After checking a gauge, the inspector threads a thin wire through a cross-drilled screw on the bezel and ties it to a fixed point on the case. That fixed point is this part.

The case is a painted steel cup, 98.5 mm outside with a 0.8 mm wall, and a hole of up to 2.5 mm may be pierced in it. Inside, keep out of a 47 mm radius. The bezel's skirt, 100 mm across, begins 3.1 mm in front of the lug's middle plane. The screw sits 12 degrees further round and 8 mm forward, with a 1.2 mm wire hole 1.5 mm above the skirt.

The lug must not turn or come off without visible damage, and should not stand out more than 6 mm, where it would catch sleeves. Dry rooms. 200,000 a year.

I blank it from 0.8 mm mild steel strip, standing on edge, parallel to the gauge's front, so the wire runs straight forward through its eye. The eye is 1.2 mm, to match the screw's hole. Its lower edge is 1 mm above the case, while the skirt stands 0.75 mm high, so the wire passes over the skirt.

A tenon 2 mm wide goes through a 2.3 mm round hole and is staked inside to a head 3 mm long; it cannot be pulled out without spoiling that head. It reaches in only to 48 mm radius.

A tenon in a round hole could turn. The foot prevents that: it is about 12 mm wide and hollowed to the case's curve, so it fits the wall only when it lies along that curve. From there the outline narrows to a rounded tip 3.9 mm high, with nothing sharp to catch a sleeve. Paint matches the case.

CAD program (build123d, mm):

```python
"""Seal lug. The inspector's wire and seal tie the sealing screw to its eye; the tenon is staked inside the case."""

from build123d import *

HEAD_R = 0.3  # on the two corners of the foot
CASE_D = 98.5
CASE_T = 0.8
WIRE_HOLE = 1.2
SEAL_BASE = 15
SEAL_H = 4.5
SEAL_R = 2.5
SEAL_T = 0.8
SEAL_EYE_H = 1.6
SEAL_TENON = 2
SEAL_HEAD = (0.5, 3, 1.4)


def lug_blank(tenon):
    """The seal lug's hollow foot sits on the case's wall at x = 0, and keeps it from turning on its tenon."""
    with BuildPart() as lug:
        with BuildSketch() as outline:
            Polygon((-CASE_T, -SEAL_BASE / 2), (SEAL_H, 0), (-CASE_T, SEAL_BASE / 2), align=None)
            fillet(outline.vertices().sort_by(Axis.X)[-1], SEAL_R)
            with Locations((-CASE_D / 2, 0)):
                Circle(CASE_D / 2, mode=Mode.SUBTRACT)
            fillet(outline.vertices().group_by(Axis.X)[0], HEAD_R)
            Rectangle(2 * tenon, SEAL_TENON)
        extrude(amount=SEAL_T)
        with Locations((SEAL_EYE_H, 0)):
            Hole(WIRE_HOLE / 2)
    return lug.part


blank = lug_blank(CASE_T + SEAL_HEAD[0])
with BuildPart() as lug:
    add(blank)
    with Locations((-CASE_T - SEAL_HEAD[0] / 2, 0, SEAL_T / 2)):
        Box(*SEAL_HEAD)

result = lug.part
```
